This hood on a blood analyzer's sampler keeps hands and light away from the place where caps are pierced, while racks pass through it from side to side. From the middle of its rear edge, on the sampler's top, racks 25 mm wide run 21 mm in front with caps up to 65 mm high, the piercer's slide comes down through the top from 43 mm left to 45 mm right and up to 33 mm in front, its fixed base reaches in from the rear, from 43 mm left to 48.5 mm right, up to 34 mm in front and 73 to 79 mm high, and a barcode reader with mirror fills 46 mm left to 42 mm right, 47 to 69 mm in front and 54 mm high. Two bosses for 2.9 mm screws lie 14 mm either side of the middle, 58 mm in front, and the reader's cable rises 16.5 mm left and 74 mm in front; the hood must fit a recess 107 mm wide and 119 mm high in a lifting shield, and 400 are needed yearly. The needle comes down 32.5 mm left and 21 mm in front; a lock holds it up unless sensors see both a rack and a cap under it.

The hood is a box that is open at the rear, where the piercer reaches in. ABS suits it: tough, easy to mould and wiped clean without trouble. It is 105 mm wide and 116 mm high, so it clears the shield's recess, and 83 mm deep, which leaves 11 mm in front of the reader. Walls are 3 mm, with outer edges rounded by 4 mm. The right wall passes the piercer's base with only 0.5 mm. Moulding and the play of the screws can use that up; the wall ends free at the rear, so it then rests on the base and gives.

The tool opens from front to rear. The tunnel for the racks is 38 mm deep and 71 to 72 mm high, which gives the caps 6 mm. The opening in the top is 95 to 97 mm wide and 40 mm deep. Both run out at the rear edge, so a plain core forms them without slides.

The tunnel's ends stay open for the racks, so fingers can reach in, and the needle comes down only 20 mm inside the left one. The hood itself guards just the front; at the ends the needle's lock has to, and the piercer must not run without it.

The walls taper by 1 degree toward the front. The whole hood is tipped by the same degree, so that its floor still lies flat.

The screw and cable holes in the floor, and two 7 mm holes above for the screwdriver, lie across the tool's direction. They are drilled afterwards in a jig.

The part in CadQuery (millimetres):

```python
"""Sampling cover. Its origin is the middle of its rear edge: x points right, y to the rear and z up. It is drawn before it is tipped.
HOOD_X, HOOD_FRONT, SAMPLER_Z, HOOD_SCREWS and READER_LEAD are measured in the analyzer, from the left end of its front at table height; HOOD_PLACE is the hood's place there."""

import cadquery as cq

CLEARANCE = {2: 2.4, 2.9: 3.4, 3: 3.4, 4: 4.5, 5: 5.5, 6: 6.6}  # hole for each screw size
DRAFT = 1  # degrees, on moulded walls

FRAME_T = 2
WALL = 3
SAMPLER_Z = (22, 137)
HOOD_X, HOOD_FRONT, HOOD_HIGH = (320, 425), -87, 116  # the dark sampling cover
HOOD_MIDDLE = sum(HOOD_X) / 2
HOOD_SCREWS = [(HOOD_MIDDLE + x, -62, SAMPLER_Z[1] + WALL + FRAME_T) for x in (-14, 14)]  # under the heads
READER_LEAD = (356, -78)
HOOD_PLACE = cq.Location((HOOD_MIDDLE, -4, SAMPLER_Z[1]), (DRAFT, 0, 0))  # tipped by its draft, so that its floor lies flat
HOOD_HALF, HOOD_DEEP = (HOOD_X[1] - HOOD_X[0]) / 2, -4 - HOOD_FRONT


def hood_skin(inset):
    return (
        cq.Workplane("XZ")
        .center(0, HOOD_HIGH / 2)
        .rect(2 * (HOOD_HALF - inset), HOOD_HIGH - 2 * inset)
        .extrude(HOOD_DEEP - inset, taper=DRAFT)
        .edges("not >Y")
        .fillet(4 - inset)
    )


def sampling_cover_moulding():
    # the racks pass through here
    racks = (
        cq.Workplane("YZ")
        .polyline([(0, -1), (0, 72), (-38, 71), (-38, -1)])
        .close()
        .extrude(60, both=True)
        .edges(cq.selectors.NearestToPointSelector((0, -38, 71)))
        .fillet(3)
    )
    # the piercer's slide comes down through here
    slide = (
        cq.Workplane("XY", origin=(0, 0, HOOD_HIGH - 8))
        .polyline([(-48.5, 0), (-47.5, -40), (47.5, -40), (48.5, 0)])
        .close()
        .extrude(8)
        .edges("|Z and <Y")
        .fillet(3)
    )
    return hood_skin(0).cut(hood_skin(WALL)).cut(racks).cut(slide)


screw_holes = cq.Workplane("XY").pushPoints(HOOD_SCREWS).circle(CLEARANCE[2.9] / 2).extrude(-8)
driver_holes = (  # for the driver
    cq.Workplane("XY", origin=(0, 0, 90)).pushPoints(HOOD_SCREWS).circle(7 / 2).extrude(HOOD_HIGH - 90)
)
lead_hole = cq.Workplane("XY", origin=(*READER_LEAD, SAMPLER_Z[1] - 1)).circle(8 / 2).extrude(6)

hood = sampling_cover_moulding()
for holes in (screw_holes, driver_holes, lead_hole):
    hood = hood.cut(cq.Workplane(obj=holes.val().moved(HOOD_PLACE.inverse)))

result = hood
```
